Two racks and a clutch meet at this gear, which swings 60.5° and back to advance an indexing table by one of six stations. We need 400 a year.

Datum: gear axis, with z = 0 on the flange of the bush that carries it.

- Racks: module 1, 20°, on opposite sides, pitch lines 18 mm from the axis. At home a tooth must point squarely at each rack.
- Shaft: 14.96 mm, through a pressed-in plain bush of 17 mm outside and 8 mm length.
- Above: the shaft's shoulder at z 8.3.
- Clutch: three 4 mm round dogs at 12 mm radius, 120° apart. Their tips stand at z 8.7 when out and z 5.7 when in. They must find a place at every station, one of them at right angles to the line between the racks.
- Room: 39 mm diameter.
- Load: 141 N at the pitch line, 2.5 Nm, reversing; greased.
- The fitter must be able to see the home position from above.

Pitch lines at 18 mm and module 1 give 36 teeth, exactly six to a station, so every clutch seat stands alike to the teeth. The racks bring the gear back to the same place at every reset, and seats 60° apart then meet the clutch in the same way.

It is hobbed from 16MnCr5, case-hardened and ground. A plain disc, 8 mm thick, gives the hob free run-out and leaves 0.3 mm of end play under the shoulder. At 141 N the tooth root sees roughly 141 / (8 × 1 × 0.37) = 48 MPa, so wear decides the steel, not strength. The teeth are thinned by 0.05 mm for backlash.

Six seats of 4.2 mm take the three dogs at any station. They are 2.8 mm deep, which leaves 0.5 mm under the dog tips, and their mouths are chamfered to lead the dogs in. Between a seat and the bush bore 1.4 mm of metal remains.

A small conical mark outside one seat shows the home position. Seats and mark are drilled from the teeth, so that they agree with the racks.

The part in build123d (millimetres):

```python
"""Pinion."""

from math import acos, cos, pi, radians, sin, tan
from build123d import *

STATIONS, MODULE, TEETH, PRESSURE_ANGLE, BACKLASH = 6, 1, 36, 20, 0.05  # six teeth a station
STEP = 360 / STATIONS
PITCH, PITCH_R = pi * MODULE, MODULE * TEETH / 2
PINION_W = 8
BUSH_D = 17
BUSH_CHAMFER = 0.4
DOG_R = 12
DOG_SEAT = (4.2, 2.8)
DOG_CHAMFER = 0.3
TIMING_MARK = (PITCH_R - 2.2, 1.2)  # radius and size; at home it stands at right angles to the line between the racks
LOCK_AT = 270
SEATS = [LOCK_AT + STEP * k for k in range(STATIONS)]
CENTRE = [(0, 0)]
BELOW = (Align.CENTER, Align.CENTER, Align.MAX)


def level(z):
    return Plane.XY.offset(z)


def around(radius, angles):
    return [(radius * cos(radians(a)), radius * sin(radians(a))) for a in angles]


def holes(face, places, *steps, mouth=0, angle=45):
    """Stepped holes into a face, with a chamfer at the mouth."""
    with Locations(face), Locations(*places):
        for d, depth in steps:
            Cylinder(d / 2, depth, align=BELOW, mode=Mode.SUBTRACT)
        if mouth:
            Cone(steps[0][0] / 2, steps[0][0] / 2 + mouth, mouth / tan(radians(angle)), align=BELOW, mode=Mode.SUBTRACT)


base, root, tip = PITCH_R * cos(radians(PRESSURE_ANGLE)), PITCH_R - 1.25 * MODULE, PITCH_R + MODULE

def flank(r, side):
    roll, pitch_roll = acos(min(base / r, 1)), radians(PRESSURE_ANGLE)
    a = (PITCH / 2 - BACKLASH) / (2 * PITCH_R) + tan(pitch_roll) - pitch_roll - tan(roll) + roll
    return r * cos(a), side * r * sin(a)

with BuildSketch() as tooth:
    with BuildLine():
        for side in (1, -1):
            Spline(*[flank(base + (tip - base) * k / 4, side) for k in range(5)])
        Line(flank(tip, 1), flank(tip, -1))
        Polyline(flank(base, 1), flank(root - 0.2, 1), flank(root - 0.2, -1), flank(base, -1))
    make_face()
with BuildPart() as pinion:
    with BuildSketch():
        Circle(root)
        with PolarLocations(0, TEETH):
            add(tooth.sketch)
    extrude(amount=PINION_W)
    holes(level(PINION_W), CENTRE, (BUSH_D, PINION_W), mouth=BUSH_CHAMFER)
    holes(level(PINION_W), around(DOG_R, SEATS), DOG_SEAT, mouth=DOG_CHAMFER)
    with Locations((0, -TIMING_MARK[0], PINION_W)):
        Cone(0, TIMING_MARK[1] / 2, TIMING_MARK[1] / 2, align=BELOW, mode=Mode.SUBTRACT)

result = pinion.part
```
